The lamp covers of a robot pull off by hand, and eight catches hold them: 4,800 a year. Each stands on the flange of a plastic ring, half of them upside down.

Measure from the axis of the one M4 or 4.2 mm screw that fastens it, with "out" toward the cover. A ball stud on the cover snaps into a bought rubber grommet made for a 14 mm hole. The hole's centre must be 19 mm from the flange, straight inboard of the screw, and its outer face 8 mm inboard. The ring has two ribs, 22.4 mm apart, 8 mm long and 2 mm high, from 2 mm inboard to 6 mm outboard of the screw.

Pulling a cover off loads each catch with about 40 N outward. UV-C reaches this space.

A grommet needs a thin, stiff edge to sit in, and 40 N of pull needs metal. A small angle of 2 mm DC01, cut by laser, bent once and zinc-plated, gives both without a press tool.

The upright is 30 mm high with the 14 mm hole at 19 mm, which leaves 4 mm of metal above it and at each side. Its width of 22 mm drops between the ring's ribs with 0.2 mm per side. They stop it turning, so a single screw is enough, and the fitter can't set it askew.

The foot runs 7 mm beyond the screw. As the cover is pulled, the catch wants to tip over that toe, and the screw sees 40 × 19 / 7 = 109 N, which is modest. The weakest section, at the screw's hole, sees 760 N mm over 11.3 mm³, or 67 MPa. The screw's hole is 5 mm, which lets the catch settle onto the stud's line.

The model, in CadQuery:

```python
"""Drum catch. z = 0 on the trim ring's flange; y runs outward from the robot's axis, and the screw's axis is at x = 0, y = 174. The large hole takes a grommet."""

import cadquery as cq

CLEAR = {3: 3.4, 4: 4.5, 5: 5.5, 6: 6.6, 12: 12.4, 22: 22.4}


def four(x, y, cx=0, cy=0):
    return [(cx + x, cy + y), (cx - x, cy + y), (cx - x, cy - y), (cx + x, cy - y)]


BRACKET_T = 2
BUSH_HOLE = 14
CATCH_X, CATCH_Y, CATCH_FOOT, CATCH_W, CATCH_H = 38, 164, 181, 22, 19  # each drum half pulls off four grommets
CATCH_SCREWS = four(CATCH_X, 174)

top = CATCH_H + CATCH_W / 2

bracket = (
    cq.Workplane("YZ")
    .polyline([
        (CATCH_Y, top),
        (CATCH_Y, 0),
        (CATCH_FOOT, 0),
        (CATCH_FOOT, BRACKET_T),
        (CATCH_Y + BRACKET_T, BRACKET_T),
        (CATCH_Y + BRACKET_T, top),
    ])
    .close()
    .extrude(CATCH_W / 2, both=True)
    .edges(cq.selectors.NearestToPointSelector((0, CATCH_Y + BRACKET_T, BRACKET_T)))
    .fillet(BRACKET_T)
    .edges(cq.selectors.NearestToPointSelector((0, CATCH_Y, 0)))
    .fillet(2 * BRACKET_T)
)

bush_hole = (
    cq.Workplane("XZ", origin=(0, CATCH_Y, CATCH_H))
    .circle(BUSH_HOLE / 2)
    .extrude(-BRACKET_T)
)
screw_hole = (
    cq.Workplane("XY", origin=(0, CATCH_SCREWS[0][1], 0))
    .circle((CLEAR[4] + 0.5) / 2)
    .extrude(BRACKET_T)
)

result = bracket.cut(bush_hole).cut(screw_hole)
```
